A hollow silicone finger has an open mouth in its root, and this part closes it. The root sits in a metal housing, so its walls, 2.3 to 3.2 mm thick round the mouth and 1.8 mm at the sides below height 8, are backed from outside. Heights are from the finger's exit.

The mouth is 22.4 × 18 mm with 3.2 mm corners at height 24.8 and narrows by 1° a side downward. A ledge at 11.3, up to 1 mm wide, leaves an opening of about 20 × 16 mm below. The housing's ceiling slopes over the mouth, from 25.5 down to 24.9 at the air inlet's end.

Air comes through one short end wall at 18.8, in a 7.5 mm metal stem. The stem's 10.5 mm flange presses that wall inward by 0.7 mm, and needs firm backing. The stem runs on 5.5 mm past the flange. The air must go on down into the finger.

It must seal from -80 to +120 kPa. Under vacuum the rubber walls between heights 4 and 11 must not draw in. Remember that squeezed rubber needs somewhere to go. Make it for 4,000 fingers a year.

The plug seals at the top, backs the air inlet and props the walls below. I mould it in acetal, which is stiff and holds its size. It is an open-bottomed cup, so air passes straight down, with a 2.2 mm top and walls of 1.5 to 2 mm.

A ring at the top, 1.1 mm high, stands 0.6 mm proud of the mouth's wall and squeezes the rubber by 15 to 25%. Below it the plug stands 1 mm clear, because rubber keeps its volume and needs that space. Two lands fill the gap: one 14 mm wide behind the flange, and one 6 mm wide opposite, which bears its thrust. They are about 3 mm thick, and their ends stand on the ledge.

Above the inlet the ring is dished, so that ring and flange don't squeeze the same rubber twice. Under the lands the wall runs on as an apron to height 4 and holds the rubber out under vacuum. The port, 7.7 to 7.8 mm wide so that the stem slips in, takes a side pin in the mould. Once the stem is in it, pressure can't lift the plug.

CAD program (build123d, mm):

```python
"""Root plug."""

import math
from build123d import *

PORT_Z = 18.8
BLEND = 0.8
MOUTH_X, MOUTH_D, MOUTH_W, MOUTH_R = 18.4, 22.4, 18, 3.2
PLUG_H, PLUG_WALL, PLUG_SIDE, PLUG_DRAFT, PLUG_LEAD = 13.5, 2.2, 3, 1, 1.2
PLUG_TOP = 24.8
PLUG_LEDGE = 1
APRON_Z, APRON_WALL, APRON_R, HOLLOW_R = 4, 1.5, 0.6, 1.2  # the plug's apron goes down past the ledge, and holds the root's walls out under vacuum
RING_H, RING_RAMP, RING_SQUEEZE = 1.1, 2.4, 0.6  # the plug's sealing ring squeezes the root's wall against the housing by 15 to 25%
LAND_W, LAND_R, LAND_ROOT_R = {-1: 6, 1: 14}, 2, 0.5  # -1 lies opposite the port, 1 round it: between these lands the plug is as slim as its apron, and the squeezed rubber has room
RING_DISH = (10, 13)  # diameters at its foot and its crest: the ring is dished where the stem's flange squeezes the same rubber
STEM_D = 7.5
CORE_TAPER = 0.15  # the port's widening a side, from the plug's middle to just outside its wall
BASE = (Align.CENTER, Align.CENTER, Align.MIN)


def tan(degrees):
    return math.tan(math.radians(degrees))


def mouth_section(z, less=0, radius=None):
    with BuildSketch(Plane.XY.offset(z), mode=Mode.PRIVATE) as section:
        with Locations((MOUTH_X, 0)):
            less += (PLUG_TOP - z) * tan(PLUG_DRAFT)
            RectangleRounded(MOUTH_D - 2 * less, MOUTH_W - 2 * less, radius or MOUTH_R - less)
    return section.sketch


def plug_land(way):
    """One land backs the stem's flange, the other bears its thrust; their rounded ends stand on the root's ledge."""
    with BuildPart(mode=Mode.PRIVATE) as land:
        with BuildSketch(Plane.XY.offset(PLUG_TOP)):
            with Locations((MOUTH_X + way * MOUTH_D / 3, 0)):
                RectangleRounded(MOUTH_D / 3, LAND_W[way], LAND_R)
        extrude(amount=-PLUG_H, taper=PLUG_DRAFT)
        fillet(land.faces().sort_by(Axis.Z)[0].edges(), PLUG_LEAD)
    return land.part


def plug_outside():
    with BuildPart(mode=Mode.PRIVATE) as outside:
        ring = PLUG_TOP - RING_H
        shank = extrude(mouth_section(PLUG_TOP, PLUG_LEDGE), APRON_Z - PLUG_TOP, taper=PLUG_DRAFT)
        lands = [plug_land(way) for way in LAND_W]
        add(lands)
        fillet([e for e in new_edges(shank, *lands, combined=outside.part) if e.center().Z < ring], LAND_ROOT_R)
        loft([mouth_section(z, less) for z, less in ((ring - RING_RAMP, PLUG_LEDGE), (ring, -RING_SQUEEZE), (PLUG_TOP, -RING_SQUEEZE))], ruled=True)
        fillet(outside.faces().sort_by(Axis.Z)[0].edges(), APRON_R)
        with Locations(Pos(MOUTH_X + MOUTH_D / 2, 0, PORT_Z) * Rot(0, 90, 0)):
            Cone(*[d / 2 for d in RING_DISH], RING_SQUEEZE, align=BASE, mode=Mode.SUBTRACT)
    return outside.part


def plug_port():
    with BuildPart(mode=Mode.PRIVATE) as port:
        with Locations(Pos(MOUTH_X, 0, PORT_Z) * Rot(0, 90, 0)):
            Cone(STEM_D / 2, STEM_D / 2 + CORE_TAPER, MOUTH_D / 2 + 1, align=BASE)
    return port.part


# Closes the mouth that the moulding core leaves in the root, and backs the rubber round the port and below the ledge
with BuildPart() as plug:
    add(plug_outside())
    loft([mouth_section(APRON_Z, PLUG_LEDGE + APRON_WALL, HOLLOW_R), mouth_section(PLUG_TOP - PLUG_WALL, PLUG_SIDE, HOLLOW_R)], ruled=True, mode=Mode.SUBTRACT)
    fillet(plug.faces().filter_by(Plane.XY).sort_by(Axis.Z)[-2].edges(), BLEND)
    add(plug_port(), mode=Mode.SUBTRACT)

result = plug.part
```
